Two wiping covers carry a window robot over the glass. 100,000 are needed a year, plus spares. Heights in mm from the glass, radii from the disc's axis.

- The cover goes over a rigid ring 140.8 across, from height 4 to 12, with edges rounded to 3. Under the ring, 36 pips 0.8 high at radius 62 bite into the cloth and carry it round; without them it would slip on the ring sooner than on the glass. The owner pulls it on and off by hand and washes it.
- The neighbouring cover turns on an axis 148 away; the two must not touch.
- Above the ring turns a disc of radius 57, from 14 to 16. The body's underside is at 21.
- A fan draws air through the cover's face at 3,200 Pa and presses it on with 39 N.
- It turns at 70 rpm against 1.2 N m of friction, on damp glass, and must not scratch.
- A 2 mm elastic cord will be sewn to its edge.

The cover has to wipe, grip and let air through, and survive washing. Knitted microfibre pile does all of that.

It is a bonnet 4 mm thick, but 3 mm at its side, and, as sewn, 144 mm across, which leaves 4 mm to its neighbour. The cloth is formed over a shape 138 mm across, 2.8 mm smaller than the ring, so it is stretched by 2% when fitted and lies without folds. That adds 1.4 mm a side: with the full 4 mm of cloth there, a fitted cover would be 148.8 mm across, overlap its neighbour by 0.8 mm and rub on it. So the pile on the side is shorn by 1 mm, which leaves the cloth there 3 mm thick; fitted covers are 146.8 mm across and clear each other by 1.2 mm. A fitted pair has to be measured.

The side turns in over the ring's upper edge and ends in a short upright hem at radius 58. That clears the turning disc by 1 mm. The hem stops at 17.5 mm, well under the body, and gives the elastic an edge to be sewn to. The elastic draws the bonnet shut, so the owner needs no tool.

The face is one plain layer, with no seam on the glass.

The model, in build123d:

```python
"""Pad. A microfibre bonnet: the fan draws through its face, and the elastic cord in its hem draws it shut over the ring."""

from build123d import *

PAD_R, PAD_H, PAD_EDGE, CLOTH = 72, 16, 7, 4
SIDE = 3  # cloth at the side, where the pile is shorn by 1 to clear the neighbour once the ring stretches it
HEM_R = 58
HEM_BEND = 4.5
HEM_TOP = 17.5
FORM_R = PAD_R - SIDE


def outline(*points, plane=Plane.XY):
    """A closed outline through (u, v) or (u, v, corner radius)."""
    with BuildSketch(plane) as sketch:
        with BuildLine():
            Polyline([p[:2] for p in points], close=True)
        make_face()
        for u, v, radius in (p for p in points if len(p) == 3):
            fillet(sketch.vertices().sort_by_distance((u, v, 0))[0], radius)
    return sketch.sketch


def profile(*points):
    """A half section through (radius, height)."""
    return outline(*points, plane=Plane.XZ)


def turned(*points, at=(0, 0), mode=Mode.ADD):
    """A half section revolved about an upright axis."""
    revolve(Pos(*at) * profile(*points), Axis((*at, 0), (0, 0, 1)), mode=mode)


# The cloth is drawn smooth and at its sewn size, without its pile and the hem's gathers
with BuildPart() as pad:
    turned((0, 0), (PAD_R, 0, PAD_EDGE), (PAD_R, PAD_H, PAD_EDGE), (HEM_R + CLOTH, PAD_H, HEM_BEND - CLOTH), (HEM_R + CLOTH, HEM_TOP), (HEM_R, HEM_TOP),
           (HEM_R, PAD_H - CLOTH, HEM_BEND), (FORM_R, PAD_H - CLOTH, PAD_EDGE - CLOTH), (FORM_R, CLOTH, PAD_EDGE - CLOTH), (0, CLOTH))

result = pad.part
```
